The touch screen of our tissue processor needs a front frame that hides the display's edges and clamps it to the housing behind, with no screws visible to the user.

Datum: middle of the upper end of the fixed foot under the screen, in the plane of the housing's front edge; x across, y up the screen, z towards the user. The housing's front edge lies at z 0, is 295 mm wide and runs from y 34 to 276. Below it the sloping face of the machine's top cover lies behind the frame, also at z 0. A fixed foot ends at y 0. The display's glass covers x ±122, y 30 to 231, its face at z 10; leave at least 230 x 185 mm of it open to touch. The display's mounting plate, z 0 to 1.5, has 4 mm holes at x ±128, y 76 and 261. Tapping screws, 3.5 x 13, come from behind through 3 mm of housing. Gloved hands wipe it with alcohol, and the gloves may carry xylene from the reagents. We build 400 a year.

Hidden screws call for blind bosses on the inside, and those come free in a moulding. I use flame-retardant ABS with a 3 mm wall, matching the housing's 295 mm width and starting 0.7 mm above the foot. At 16 mm deep, the shell clears the glass and leaves length for the screws.

Four bosses, 7.5 mm across at the tip, end at z 1.5, so they press the display's plate against the housing. The screws reach z 10 and bite over 8.5 mm. Their pilot holes, 2.4 mm at the bottom, stop at z 13 and leave the front face whole.

Round the window a lip runs back to z 10 and meets the glass. Its sides slope 15 degrees, so a gloved finger reaches the edge of the picture and a cloth gets into the corners. The opening at the glass is about 235 x 192 mm.

Outer sides have 2 degrees of draft for the tool, and the front edge a 3.5 mm radius.

Xylene softens and cracks bare ABS, and I have left this frame unpainted. Before it is used, its outside and the sides of the window need the two-pack polyurethane paint that the top cover and the foot have; a coat of about 0.05 mm fits in the 0.7 mm gap above the foot.

CAD program (build123d, mm):

```python
"""Bezel."""

from math import radians, tan
from build123d import *

CUT = Mode.SUBTRACT
AFT = (1, 0, 0)
LEFT = (0, 1, 0)
UP = (0, 0, 1)
DOWN = (0, 0, -1)


def grid(us, vs):
    return [(u, v) for u in us for v in vs]


def rect(u0, u1, v0, v1, r=0):
    return [(*p, r) if r else p for p in ((u0, v0), (u1, v0), (u1, v1), (u0, v1))]


def at(x, y, z, way=UP):
    """A place whose z points the given way."""
    return Plane((x, y, z), x_dir=LEFT if way[0] else AFT, z_dir=way).location


THIN = 1.5
SCREEN_HALF = 147.5
SCREEN_H = 276
BEZEL_T = 16
SHELL = 3
SCREEN_BOSSES = grid((-128, 128), (76, 261))


def outline(points):
    """A closed sketch. (u, v, r) rounds that corner; (u, v, um, vm) is reached by an arc through (um, vm)."""
    with BuildSketch() as sketch:
        with BuildLine():
            for p, q in zip(points[-1:] + points, points):
                ThreePointArc(p[:2], q[2:], q[:2]) if len(q) == 4 else Line(p[:2], q[:2])
        make_face()
        for u, v, r in (p for p in points if len(p) == 3):
            fillet(sketch.vertices().sort_by_distance((u, v, 0))[0], r)
    return sketch.sketch


def bosses(root, tip, d, centres=((0, 0),), mode=Mode.ADD, on=Location()):
    """Moulded bosses along z, d across at the tip, with 1 degree of draft."""
    with Locations(*[on * at(u, v, root, UP if tip > root else DOWN) for u, v in centres]):
        Cone(d / 2 + abs(tip - root) * tan(radians(1)), d / 2, abs(tip - root), align=(Align.CENTER, Align.CENTER, Align.MIN), mode=mode)


def drafted(z0, z1, u0, u1, v0, v1, r, draft, mode=Mode.ADD, on=Location()):
    """A block with round corners that narrows from z0 to z1."""
    d = abs(z1 - z0) * tan(radians(draft))
    loft([on * Pos(0, 0, z) * outline(rect(u0 + i, u1 - i, v0 + i, v1 - i, r)) for z, i in ((z0, 0), (z1, d))], ruled=True, mode=mode)


with BuildPart() as part:
    drafted(0, BEZEL_T, -SCREEN_HALF, SCREEN_HALF, 0.7, SCREEN_H, 6, 2)
    fillet(part.edges().group_by(Axis.Z)[-1], 3.5)
    drafted(0, BEZEL_T - SHELL, SHELL - SCREEN_HALF, SCREEN_HALF - SHELL, 0.7 + SHELL, SCREEN_H - SHELL, 3, 2, CUT)
    drafted(BEZEL_T - 1, 10, -121, 121, 31, 230, 5, 10)
    drafted(BEZEL_T, 10, -119, 119, 33, 228, 2, 15, CUT)
    bosses(BEZEL_T - 1, THIN, 7.5, SCREEN_BOSSES)
    bosses(0, BEZEL_T - SHELL, 2.4, SCREEN_BOSSES, CUT)

result = part.part
```
